Far back in a model glider's slim tail boom, two servo leads must be kept central and the thin shell must keep its shape. One piece does both.

- It stands square across the boom, front face 840 mm behind the nose. Heights are from the ground line.
- The boom's outside there: 26.5 mm each side at height 62, bottom at 24.1, top at 101.1. Upper curve is a superellipse of exponent 2.4, lower 2.2. The shell is 0.5 mm thick.
- Strips 3 mm thick and 7 mm deep run along the seam inside, one at the bottom and one at the top. Both run on past this piece, and may be notched to half their depth.
- The leads run on the centreline at height 48. Each has three 1.1 mm cores side by side. A plug of 2.6 × 8 mm must pass beside the other lead.
- Every gram here needs nearly as much again in the nose.
- 150 needed yearly.

Weight this far aft counts nearly twice, so I use 1.5 mm birch plywood, laser-cut, and keep only what works.

That leaves a ring about 7 mm wide following the shell, with 0.18 mm for glue. A bar 8 mm high crosses it at the leads' height and props the two sides apart. In the middle of the bar is an eye with a 12 mm hole. The plug's diagonal is 8.4 mm, so it passes with a flat lead beside it. The eye's rim is 20 mm across, which leaves 4 mm of wood all round.

The ring has a notch at the bottom and one at the top, each 3.3 mm wide and about half a strip deep. The seam strips are notched to match, so each keeps half its depth where they cross. The notches also set the guide's height and keep it upright while the glue sets.

The part in build123d (millimetres):

```python
"""Rear guide, laid flat: x runs across the boom, y is the height from the ground line, and z = 0 is the rear face."""

import math
from bisect import bisect
from build123d import *

HULL = [(0, 1.5, 65.5, 69.5, 67.5), (-4, 4.5, 61, 74, 67), (-12, 9, 53.5, 81, 65), (-30, 16, 42, 93, 62), (-65, 27, 29, 111.5, 59),
        (-110, 37, 17, 129.5, 59), (-170, 46, 7.5, 148, 59), (-215, 49.5, 4.5, 160.5, 59), (-250, 50, 4, 164.5, 59), (-300, 49, 5, 158, 59),
        (-380, 45.5, 8, 146, 59), (-480, 40.5, 11.5, 132, 59), (-600, 35, 14.5, 117.5, 60), (-750, 29.5, 20, 105.5, 61),
        (-880, 25, 26.5, 99, 62), (-970, 20.5, 34, 92.5, 63), (-1020, 16.5, 41.5, 86, 63), (-1040, 14.5, 45, 82.5, 63)]
HULL_FULLNESS = (2.4, 2.2)  # above and below the widest line; 2 is an ellipse
FIN = [(78, -872, -1033, 10), (90, -884, -1036, 8.5), (103, -901, -1040, 7.5), (126, -936, -1049, 7), (151, -972, -1060, 6.5),
       (166, -983, -1067, 6.2), (182, -987, -1075, 6)]
FIN_TOP = FIN[-1][0]
HULL_WALL = 0.5
PRINT_WALL = 0.85
SIDE_PLAY = 0.12
BOND = 0.19
FORMER_BOND = 0.18
PLAY = 0.1
SLOT_PLAY = 0.3  # a notch is so much wider than the strip in it; glue fills the rest
HULL_INSIDE = HULL_WALL + BOND
PLY = 3
THIN_PLY = 1.5
GUIDES_X = (-430, -725, -840)
FORMER_RING = 8
KEEL_DEPTH = 7
GRIP_TOP = 54
LEAD_EYE_Z, LEAD_EYE, FORMER_BAR = 48, 12, 8  # a servo plug passes the eye beside the other leads


def between(rows, at):
    """The row of a table at any place along its first column, on a smooth curve through the given rows."""
    rows = sorted(rows)
    k = min(max(bisect([r[0] for r in rows], at) - 1, 0), len(rows) - 2)

    def slope(i, c):
        before, after = [(rows[j + 1][c] - rows[j][c]) / (rows[j + 1][0] - rows[j][0]) for j in (max(i - 1, 0), min(i, len(rows) - 2))]
        a, b = rows[i][0] - rows[max(i - 1, 0)][0], rows[min(i + 1, len(rows) - 1)][0] - rows[i][0]
        return (before * b + after * a) / (a + b)

    h = rows[k + 1][0] - rows[k][0]
    t = (at - rows[k][0]) / h
    return [(1 + 2 * t) * (1 - t) ** 2 * rows[k][c] + t * t * (3 - 2 * t) * rows[k + 1][c] + h * t * (1 - t) * ((1 - t) * slope(k, c) - t * slope(k + 1, c))
            for c in range(1, len(rows[0]))]


def curve(points, closed=False):
    """A spline with one step of its parameter from point to point."""
    return Edge.make_spline([Vector(p) for p in points], periodic=closed, parameters=list(range(len(points) + closed)))


def hull_row(x, wall=0.0):
    """Half width, keel, crown and widest line of the fuselage at x, that far inside its skin."""
    row, ahead = between(HULL, x), between(HULL, x + 0.1)
    width, keel, crown = (v + way * wall * math.hypot(1, (a - v) / 0.1) for v, a, way in zip(row, ahead, (-1, 1, -1)))
    return width - SIDE_PLAY * (wall >= HULL_INSIDE), keel, crown, row[3]


def hull_points(x, wall=0.0, less=0.0, count=28):
    """The fuselage's section at x, from the right side over the crown and back under the keel."""
    width, keel, crown, widest = hull_row(x, wall)
    points = []
    for k in range(count):
        c, s = -math.cos(2 * math.pi * k / count), math.sin(2 * math.pi * k / count)
        n, high = (HULL_FULLNESS[0], crown - widest) if s > 0 else (HULL_FULLNESS[1], widest - keel)
        r = (abs(c) ** n + abs(s) ** n) ** (-1 / n)
        points.append((x, (width - less) * r * c, widest + (high - less) * r * s))
    return points


def both_ways(size):
    return -size / 2, size / 2


ALL = (-1200, 1200)


def hull_face(x, wall):
    """The fuselage's section laid flat: its x is the fuselage's y, its y the height."""
    return Face(Wire([curve([(y, z) for _, y, z in hull_points(x, wall)], True)]))


def halving(x, line):
    """Height at which a guide at x and the bottom (1) or the top (2) seam strip are halved into each other."""
    return hull_row(x, HULL_INSIDE)[line] + (KEEL_DEPTH / 2 if line == 1 else -KEEL_DEPTH / 2)


def patch(x, y):
    """A flat rectangle between pairs of x and y."""
    return Face(Wire.make_polygon([(min(x), min(y)), (max(x), min(y)), (max(x), max(y)), (min(x), max(y))]))


x = GUIDES_X[2]
thick = THIN_PLY
lined = False

section = lambda depth: hull_face(x - thick, HULL_INSIDE + depth)
with BuildPart() as former:
    with BuildSketch():
        add(section((FORMER_BOND - BOND) * (thick < PLY)))
        if lined:
            add(patch(ALL, (0, GRIP_TOP + SLOT_PLAY)) - section(PRINT_WALL + PLAY), mode=Mode.SUBTRACT)
        add(section(FORMER_RING - (thick < PLY and not lined)) - patch(ALL, [LEAD_EYE_Z + z for z in both_ways(FORMER_BAR)]), mode=Mode.SUBTRACT)
        add([patch(both_ways(PLY + SLOT_PLAY), (0, halving(x, 1))), patch(both_ways(PLY + SLOT_PLAY), (halving(x, 2), FIN_TOP))], mode=Mode.SUBTRACT)
        with Locations((0, LEAD_EYE_Z)):
            Circle((LEAD_EYE + FORMER_BAR) / 2)
            Circle(LEAD_EYE / 2, mode=Mode.SUBTRACT)
    extrude(amount=thick, dir=(0, 0, 1))

result = former.part
```
